Chips and dust must stay out of the gap under a turning table plate. Design the ring that closes it. Heights are from the housing's underside; diameters are about the table's axis.

- Inner neighbour: a fixed steel rim, 73 mm outside, from z 38.2 to 40.5, with a ledge at z 38.2 below the gap.
- Outer neighbour: the housing's 75 mm bore, ending at z 40.2. Outside it the housing's top is flat to 78.6 mm, then slopes down.
- Above: the plate's flat underside at z 41.6, between 65 and 78.5 mm.
- The plate turns in 60° steps, up to 100 a minute, and has only about 1 Nm to drive it, so drag must be slight.
- Air from the greased gear room below has to breathe out past it.
- It is pushed in by hand from above, without glue or screws.
- 400 a year.

The ring has two jobs, so it has two parts joined by a thin web. The foot stays put and the bead wipes.

The foot is 1.15 mm thick in a gap of 1.0 mm. That squeeze of 13% holds it without glue. It stands on the ledge and is 2.7 mm high.

The bead is a 1.3 mm round cord, 79.4 mm across outside. As moulded, its top is at z 41.8, 0.2 mm above the plate's underside. The squeezed foot can only grow upward: 0.15 mm too thick over the 2 mm inside the bore, it lifts the bead by about another 0.3 mm. So the plate presses the bead down by some 0.5 mm. The 0.4 mm web bends easily: that takes about 3 N all round, so drag is near 0.1 Nm even at a friction of 1, and air can push the bead down off the plate. Under the plate, the bead has only 0.1 mm left before it touches the housing. A thicker cord would jam there and brake the plate, so the drawing must limit the cord to 1.35 mm.

NBR stands the grease. A section this thin and curved can't be cut from sheet, and 400 a year carries a small two-part turned mould. Its parting line is kept away from the top of the bead, where flash would spoil the wiping line.

CAD program (build123d, mm):

```python
"""Wiper."""

from build123d import *

CARRIER_D = 75
BEAD_D, BEAD_CORD, BEAD_Z = 79.4, 1.3, 41.15
WIPER_Z, WIPER_BORE, WIPER_TOP, WIPER_WEB = 38.2, 72.7, 40.9, 0.4  # its foot is squeezed between steel rim and housing


def level(z):
    return Plane.XY.offset(z)


def turned(*corners, mode=Mode.ADD):
    """Revolves an outline of (diameter, z) corners about z; a third number chamfers that corner."""
    with BuildSketch(Plane.XZ) as section:
        Polygon(*[(d / 2, z) for d, z, *_ in corners], align=None)
        for d, z, *size in corners:
            if size:
                chamfer(section.vertices().sort_by_distance((d / 2, z, 0))[0], size[0])
    revolve(section.sketch, Axis.Z, mode=mode)


with BuildPart() as wiper:
    middle = BEAD_D - BEAD_CORD
    turned((WIPER_BORE, WIPER_Z), (CARRIER_D, WIPER_Z), (CARRIER_D, WIPER_TOP - WIPER_WEB), (middle, BEAD_Z - WIPER_WEB / 2),
           (middle, BEAD_Z + WIPER_WEB / 2), (CARRIER_D, WIPER_TOP), (WIPER_BORE, WIPER_TOP))
    with Locations(level(BEAD_Z)):
        Torus(middle / 2, BEAD_CORD / 2)

result = wiper.part
```
